On the left of the robot's tank, seen from the front, a bare metal upright, 12.7 x 38.1 mm, rises from the deck to the screen housing. It needs a cover, 100 a year, that looks like one line from deck to screen.

Datum: the upright's centre, at deck level. The cover fills the 305 mm between deck and housing. The deck's foot under it is 32 mm wide and 80 mm deep with R9 corners, centred 2 mm outward and 10 mm forward. Its top edge is rounded by 4.5 mm, except on the side toward the tank. The housing's outer side lies 13.5 mm outward, its back 30 mm behind and its front 102 mm forward; its underside is flat.

A 5 mm cable climbs 32 mm in front of the datum. The tank slides past 24 mm toward the robot's middle. The upright takes all loads, so the cover only has to stay in place. UV-C light and mist reach it, at up to 45 °C.

The cover is a long hollow shape that leans, with guides inside, and it carries nothing. A mould for that isn't worth it at 100 a year, so I print it standing up in ABS and paint it against the UV-C. The wall is 2.4 mm.

It starts as the deck's 32 × 80 mm outline and leans 4.5 mm inward, so that its outer side meets the housing's. At the foot it stands on its inner side and its ribs, and the deck's rounded edge leaves a groove as a seam. At the top it still clears the tank by 5.5 mm. Over the last 48 mm its front sweeps 24 mm forward under the screen. This curve reaches 45 degrees only at the very top, so it prints without support.

Inside, ribs stand in front of, behind and beside the upright with 0.4 mm of play. They hold the cover straight, so it needs no screws: it slides over the upright and is trapped by the housing. The room in front of the ribs is about 25 mm deep and takes the cable. The cover is 1.5 mm shorter than the gap, so that it doesn't prop up the housing. At 45 °C, 25 degrees warmer than when it is fitted, the ABS cover grows 303.5 × 25 × (90 − 23) × 10⁻⁶ = 0.5 mm more than the aluminium upright, and the 150 mm of ABS deck under it adds 0.25 mm. Made only 0.4 mm shorter, it would then be 0.35 mm too long; 1.5 mm also leaves room for the print's own error.

CAD program (CadQuery, mm):

```python
"""Left pillar. The origin lies 10 mm in front of the upright's centre and 0.75 mm above deck level; -Y is forward and -X outward."""

import cadquery as cq

PLINTH_Z = 428
PILLAR_Y, PILLAR_W, PILLAR_D, PILLAR_R, SHELL_WALL = -138, 32, 80, 9, 2.4
PILLAR_X_FOOT, PILLAR_X_TOP, PILLAR_TOP_Z, PILLAR_FLARE = 152, 147.5, 733, 24
UPRIGHT = (12.7, 38.1, 540)
UPRIGHT_X = 150
UPRIGHT_Y = -128
PILLAR_GAP = 0.75  # at each end of a pillar: warm ABS outgrows the aluminium upright
UP = (True, True, False)


def rounded_box(half, front, back, radius, inset=0, x=0, z=0):
    return (
        cq.Sketch()
        .rect(2 * (half - inset), back - front - 2 * inset)
        .vertices()
        .fillet(radius - inset)
        .reset()
        .moved(cq.Location((x, (front + back) / 2, z)))
    )


PILLAR_H = PILLAR_TOP_Z - PLINTH_Z - 2 * PILLAR_GAP


def pillar_body(wall=0):
    """The right pillar about its upright's middle plane: it leans in, and sweeps forward under the screen."""
    def cut_at(z, flare):
        x = PILLAR_X_FOOT - UPRIGHT_X + (PILLAR_X_TOP - PILLAR_X_FOOT) * z / PILLAR_H
        return rounded_box(PILLAR_W / 2, -PILLAR_D / 2 - flare, PILLAR_D / 2, PILLAR_R, wall, x, z)

    start = PILLAR_H - 2 * PILLAR_FLARE
    shaft = cq.Workplane("XY").placeSketch(cut_at(0, 0), cut_at(start, 0)).loft(ruled=True)
    sweep = (
        cq.Workplane("XY")
        .placeSketch(*[cut_at(start + 2 * PILLAR_FLARE * t, PILLAR_FLARE * t * t) for t in (0, 0.25, 0.5, 0.75, 1)])
        .loft()
    )
    return shaft.union(sweep)


def make_right_pillar():
    y, play = UPRIGHT_Y - PILLAR_Y, 0.4
    channel = (
        cq.Workplane("XY", origin=(0, y, 0))
        .box(UPRIGHT[0] + 2 * play, UPRIGHT[1] + 2 * play, PILLAR_H, centered=UP)
    )
    ribs = (  # they guide the pillar on its upright
        cq.Workplane("XY")
        .pushPoints([
            (0, y - UPRIGHT[1] / 2 - play - SHELL_WALL / 2),
            (0, y + UPRIGHT[1] / 2 + play + SHELL_WALL / 2),
            (0, y),
        ])
        .box(2 * PILLAR_W, SHELL_WALL, PILLAR_H, centered=UP)
        .cut(channel)
    )
    return pillar_body().cut(pillar_body(SHELL_WALL).cut(ribs))


result = make_right_pillar().mirror("YZ")
```
